Four posts carry a robot's upper column inside its cabinet, standing 166 mm apart along the vehicle and 280 mm across it. Each pair along the vehicle has its own 5 mm steel foot plate and a steel head plate 277.5 mm above it. Rails across the vehicle, from pair to pair at the top, and 45 degree braces, all 30 mm wide, are welded to their sides; the braces steady them along the vehicle only. Together they bear 1,000 N of weight, a tilting moment of 200 N m from the arm in any direction and 120 N sideways at the top, indoors, and 400 are needed a year.

The worst post carries a quarter of the weight, 250 N, and its share of the moment. That is greatest with the arm out at a slant to the vehicle, when both spacings count: 200 / 2 x √(1 / 0.166² + 1 / 0.280²) = 700 N, or about 950 N in all.

A square steel tube of 30 x 2 mm has some 217 mm² of section, so that is 4.4 MPa. Across the vehicle there is no brace, and each post bends under 30 N. With half its height as the lever, that is 30 x 139 / 1,860, or 2.2 MPa at its ends. Strength would allow a smaller tube. The 30 mm face is chosen so that rails and braces of the same width land on it fully, and S235 welds to both plates without preparation.

The post is sawn square at both ends to 277.5 mm and has no holes. All joints are welds, so the saw cut is the only operation before welding.

The part in CadQuery (millimetres):

```python
"""Cabinet post."""

import cadquery as cq

DECK_TOP = 254
SHEET = 1.5
CABINET_TOP = 550
FRAME_TUBE = 30
FRAME_WALL = 2
SILL = 5
PAD = 12
PAD_TOP = CABINET_TOP - SHEET
FRAME_AT, FRAME_TOP = DECK_TOP + SILL, PAD_TOP - PAD


def make_tube(size, wall, length):
    """Square tube along z from 0."""
    outside = cq.Workplane("XY").rect(size, size).extrude(length).edges("|Z").fillet(1.5 * wall)
    bore = (
        cq.Workplane("XY")
        .rect(size - 2 * wall, size - 2 * wall)
        .extrude(length)
        .edges("|Z")
        .fillet(0.5 * wall)
    )
    return outside.cut(bore)


result = make_tube(FRAME_TUBE, FRAME_WALL, FRAME_TOP - FRAME_AT)
```
